At the top of a lifting column, this part guides a 40 mm rod and keeps dirt out. Its seat is the datum, z = 0: below lies a compressed 2.5 mm seal on a 72 mm square tube with 8 mm corners, eight-sided inside and 62.4 mm across, with M6 threads at (±28, ±28); a plain bush 46 mm outside and 25 mm long and a rod wiper of 50 mm with a 7 mm case must both be held. The bush brings 700 N sideways when a crate leaves the raised deck, a cover ring 72.6 mm square inside has to pass over the part, and 50 are needed a year.

A side load of 700 N should enter the tube low and close to its wall, so I sink the bush into the column. A spigot 62 mm across and 12.5 mm long reaches 10 mm into the tube, with 0.2 mm of clearance at each of the four main flats, and leaves an 8 mm wall about the bush.

Above it the cap is 72 mm square and 21.5 mm high, flush with the tube, so the cover ring slides past. The bush's bore ends on a 3.5 mm lip at the bottom, opened to 42 mm for the rod. The wiper's seat is 5 mm deep at the top. Lip and wiper shut the bush in, so it needs no screw of its own.

Four M6 screws have their heads in 11 mm counterbores, 6 mm deep.

I mill it from 6061. Bush and wiper seats are bored from one side in one clamping, so they share the rod's axis. It is anodised, as it stays in view.

The model, in CadQuery:

```python
"""Head cap."""

import cadquery as cq

LEAD_IN = 0.5
CLEAR = {3: 3.4, 4: 4.5, 5: 5.5, 6: 6.6, 8: 9, 10: 11}

TUBE = 72
TUBE_R = 8
PORTS = [(x, y) for x in (28, -28) for y in (28, -28)]
ROD_D = 40
HEAD_CAP_H, HEAD_SPIGOT_D, HEAD_SPIGOT_L, HEAD_LIP = 21.5, 62, 12.5, 3.5  # spigot and lip
ROD_BUSH_D = 46
WIPER_D = 50
WIPER_SINK = 5

cap = (
    cq.Workplane("XY")
    .box(TUBE, TUBE, HEAD_CAP_H, centered=(True, True, False))
    .edges("|Z")
    .fillet(TUBE_R)
    .faces("<Z")
    .workplane()
    .circle(HEAD_SPIGOT_D / 2)
    .extrude(HEAD_SPIGOT_L)
)

cap = (
    cap.faces(">Z")
    .workplane()
    .hole(ROD_D + 2)
    .faces(">Z")
    .workplane(origin=(0, 0, 0))
    .hole(ROD_BUSH_D, HEAD_CAP_H + HEAD_SPIGOT_L - HEAD_LIP)
    .faces(">Z")
    .workplane(origin=(0, 0, 0))
    .hole(WIPER_D, WIPER_SINK)
    .faces(">Z")
    .edges(cq.selectors.RadiusNthSelector(-1))
    .chamfer(LEAD_IN)
)

cap = (
    cap.faces(">Z")
    .workplane(origin=(0, 0, 0))
    .pushPoints(PORTS)
    .cboreHole(CLEAR[6], 11, 6)
)

result = cap
```
